Push button on the underside of a small drone, between the user's finger and a switch inside. Measure from the ledge it rests on inside the housing, z up into the drone, mm.

- The hole through the ledge is 7.4 across. Below it the housing opens into a dish, and its outer face is at z −1.7.
- The ledge is flat to 11.8 across.
- The switch's plunger faces down at z 1.2 and travels 0.25.
- The button must not fall out, must not preload the switch when moulding sizes scatter, and must not be pressed when the drone lies on a flat surface.
- Finger force, about 5 N.
- Two per drone, so 100,000 a year.

A stepped disc does the whole job. The lower part is 7 mm across, with 0.2 mm of play all round in the hole. The flange is 8.8 mm across, so even when the button sits fully to one side it still overlaps the ledge by 0.5 mm and can't drop out.

The flange is 0.95 mm thick, which leaves 0.25 mm to the plunger. That idle gap takes up the scatter of the mouldings; the full stroke is then 0.5 mm. The button reaches down to z −1.5, 0.2 mm inside the outer face, so a table can't press it, while the dish lets a fingertip follow it in.

It is moulded in ABS, parted at the back of the flange. The finger's edge is rounded by 0.4 mm.

CAD program (CadQuery, mm):

```python
"""Key."""

import cadquery as cq

KEY_R = 3.5
KEY_FLANGE_R = 4.4
KEY_SEAT_Z = 25.7
KEY_STEM = 1.5
KEY_GAP = 0.25
VIDEO_Z = 28.4
SWITCH_H = 1.5

top = VIDEO_Z - SWITCH_H - KEY_GAP - KEY_SEAT_Z
key = (
    cq.Workplane("XY")
    .circle(KEY_FLANGE_R)
    .extrude(top)
    .union(cq.Workplane("XY").circle(KEY_R).extrude(-KEY_STEM))
    .faces("<Z")
    .edges()
    .fillet(0.4)
)

result = key
```
